This is the corner post of an indoor shoe bench, 20,000 a year, standing on the floor and carrying the seat board at 450 mm. Measured from its outer corner, rails flush with its two outer faces end 35 mm away on the bench's end and 35.5 mm away on the long side, and a mesh laps its inside from 28 mm on; corner plates 2.5 mm thick wrap it, held on both faces by M6 x 10 bolts 17.5 mm from the corner and 66.5, 106.5, 392.5 and 432.5 mm above the floor, each needing 5 mm of thread behind the post. On the long side, the bolts at 106.5 and 432.5 mm enter 19 mm wide plates that slide in behind the post from the rail; the load is 1,300 N downwards with up to about 60 N m of bending from a rail joint.

Everything meets this post on two outer faces and needs access from behind, so an open angle suits it better than a tube. Flanges 35 mm wide meet the short rails' ends for welding and give the mesh a 7 mm lap.

The bolt leaves 10 - 2.5 - 5 = 2.5 mm for the post's wall, so I use 2 mm S235. Bending governs: at a pair of bolt holes the section modulus is about 560 mm³, and 60,000/560 gives 107 MPa. The 1,300 N adds about 12 MPa, and the yield is 235 MPa.

At 20,000 a year the leg is punched flat and roll formed, with a 2 mm inside radius. Both flanges get the same four 7 mm holes, so one leg fits all corners. Weld nuts go behind six of the eight; the two long-side holes at 106.5 and 432.5 mm stay free for the sliding plates. The ends are cut square.

The model, in CadQuery:

```python
"""Leg. Heel on the z axis, with holes for the corner and tail bolts in both flanges."""

import cadquery as cq

HEIGHT = 475
OPENING = 291                    # between upper and lower rails
ANGLE, ANGLE_T = 35, 2           # section of legs and rails
BEND_R = 2                       # inside the square bends; it rounds the corners a little more
BOLT_HOLE = 7                    # in legs and rails
BOLT_EDGE = ANGLE / 2            # corner bolt, from the leg's corner and from the rail's top
BOLT_PITCH = 40                  # on to the rail bolt, and down to the tail bolt
BOARD_T = 25                     # seat and shelf
LEG_H = HEIGHT - BOARD_T
LEVELS = (LEG_H - ANGLE - OPENING, LEG_H)                      # tops of the lower and upper rails
BOLT_FAR = BOLT_EDGE + BOLT_PITCH
LEG_HOLES = [z - down for z in LEVELS for down in (BOLT_EDGE, BOLT_FAR)]


def angle_section(width, t):
    """A sheet bent square: heel at the origin, flanges along +x and +y."""
    bend = BEND_R + t
    return (
        cq.Workplane("XY")
        .moveTo(bend, 0)
        .lineTo(width, 0)
        .lineTo(width, t)
        .lineTo(bend, t)
        .tangentArcPoint((t, bend), relative=False)
        .lineTo(t, width)
        .lineTo(0, width)
        .lineTo(0, bend)
        .tangentArcPoint((bend, 0), relative=False)
        .close()
    )


leg = angle_section(ANGLE, ANGLE_T).extrude(LEG_H)
for plane in ("XZ", "YZ"):
    holes = (
        cq.Workplane(plane)
        .pushPoints([(BOLT_EDGE, z) for z in LEG_HOLES])
        .circle(BOLT_HOLE / 2)
        .extrude(ANGLE, both=True)
    )
    leg = leg.cut(holes)

result = leg
```
